Rain, sun and rotor wash must be kept off the batteries on top of a drone, from −20 to +55 °C, by a lid that swings up about its front edge; the yearly need is 100. It closes on a foam strip 8 mm wide and 2 mm thick, laid on a flat deck as an octagon 462 mm across in x and y, with four sides of 320 mm and corners cut at 45°, and covers packs 336 mm wide (x), 376 mm long (y) and 120 mm high, whose handles reach 150 mm within x = ±140, y = ±104. Fittings with M3 threads go on its walls, measured from the middle of each wall and up from the deck: hinges on the front at ±95 and ±125, 14 up; a catch keeper on each side at ±7, 12 up; a handle on the rear at ±48, 40 up.

At 100 a year a large injection mould doesn't pay, so the cover is vacuum-formed from ASA, which stands up to sunlight. A hollow tool gives the outside its true shape. The sheet shrinks away from it, so 1.5° of draft is enough.

The wall is 2.5 mm and the height 155 mm, which leaves 2.5 mm above the handles. Front and rear slope in from 91 mm up and still clear the packs' upper edges by about 2.5 mm. The slopes and the cut corners also stiffen the large faces, and 5 mm radii limit the thinning at the edges, which a hollow tool leaves thinnest. Forming stretches the sheet from about 0.20 m² at the tool's mouth to 0.41 m², so it must start about 5 mm thick (2.5 × 0.41 / 0.20) for the wall to average 2.5 mm.

The rim is routed flat 1.4 mm above the deck, so it squeezes the 2 mm foam by 30%. It stands inside the strip's outer edge. The fittings' holes are 4 mm for M3 screws, which lets hinges and keepers be lined up. There are no vents, so battery heat has to leave through the wall and the deck.

CAD program (FreeCAD, mm):

```python
"""Cover."""

import math
import FreeCAD as App
import Part
from FreeCAD import Vector

COVER_HALF, COVER_FACE, COVER_H, COVER_WALL, COVER_DRAFT, COVER_R, COVER_HOLE_D = 229, 159, 155, 2.5, 1.5, 5, 4
RIM_Z = 1.4
NOSE_CREASE_Z, NOSE_TOP_Y, EAVE_Z, EAVE_TOP_X = 91, 158, 137, 218
HINGE_XS = (-110, 110)
HINGE_SCREW_X = 15
HINGE_LEAF_Z = 14
CATCH_SCREW_X = 7
KEEPER_Z = 12
GRIP_X = 48
GRIP_Z = 40
X_AXIS, Y_AXIS, Z_AXIS = Vector(1, 0, 0), Vector(0, 1, 0), Vector(0, 0, 1)


def cos(degrees):
    return math.cos(math.radians(degrees))


def tan(degrees):
    return math.tan(math.radians(degrees))


def both(size):
    return -size / 2, size / 2


def octagon(half, face):
    return [(half, -face), (half, face), (face, half), (-face, half), (-half, face), (-half, -face), (-face, -half), (face, -half)]


HINGE_SCREWS = [x + dx for x in HINGE_XS for dx in (-HINGE_SCREW_X, HINGE_SCREW_X)]


def cover_body(inset, below=0):
    """The cover's outside, or with inset the room in it, run on below the rim."""
    def plan(z):
        lean = inset / cos(COVER_DRAFT) + z * tan(COVER_DRAFT)
        points = [Vector(x, y, z) for x, y in octagon(COVER_HALF - lean, COVER_FACE - lean * tan(22.5))]
        return Part.makePolygon(points + points[:1])

    body = Part.makeLoft([plan(-below), plan(COVER_H - inset)], True, True)
    for angle, z, top in ((0, EAVE_Z, EAVE_TOP_X), (180, EAVE_Z, EAVE_TOP_X), (90, NOSE_CREASE_Z, NOSE_TOP_Y), (270, NOSE_CREASE_Z, NOSE_TOP_Y)):
        crease = COVER_HALF - z * tan(COVER_DRAFT)
        normal = Vector(COVER_H - z, 0, crease - top).normalize()
        facet = App.Placement(Vector(crease, 0, z) - normal * inset, App.Rotation(Z_AXIS, normal))
        turn = App.Placement(Vector(), App.Rotation(Z_AXIS, angle))
        waste = Part.makeBox(1000, 1000, 500, Vector(-500, -500, 0))
        body = body.cut(waste.transformed((turn * facet).toMatrix()))
    return body.makeFillet(COVER_R - inset, [e for e in body.Edges if e.CenterOfMass.z > 1 - below])


# on the cover's outside: x along the wall, y inward, z up it
FRONT_WALL = App.Placement(Vector(0, -COVER_HALF, 0), App.Rotation(X_AXIS, -COVER_DRAFT))
SIDE_WALLS = [App.Placement(Vector(), App.Rotation(Z_AXIS, angle)) * FRONT_WALL for angle in (90, 270)]
REAR_WALL = App.Placement(Vector(), App.Rotation(Z_AXIS, 180)) * FRONT_WALL
COVER_SCREWS = [*[(FRONT_WALL, x, HINGE_LEAF_Z) for x in HINGE_SCREWS],
                *[(wall, x, KEEPER_Z) for wall in SIDE_WALLS for x in both(2 * CATCH_SCREW_X)],
                *[(REAR_WALL, x, GRIP_Z) for x in both(2 * GRIP_X)]]

cover = cover_body(0, below=-RIM_Z).cut(cover_body(COVER_WALL, below=2))
for wall, x, z in COVER_SCREWS:
    hole = Part.makeCylinder(COVER_HOLE_D / 2, 2 + 2 * COVER_WALL, Vector(x, -2, z), Y_AXIS)
    cover = cover.cut(hole.transformed(wall.toMatrix()))

result = cover
Part.show(result)
```
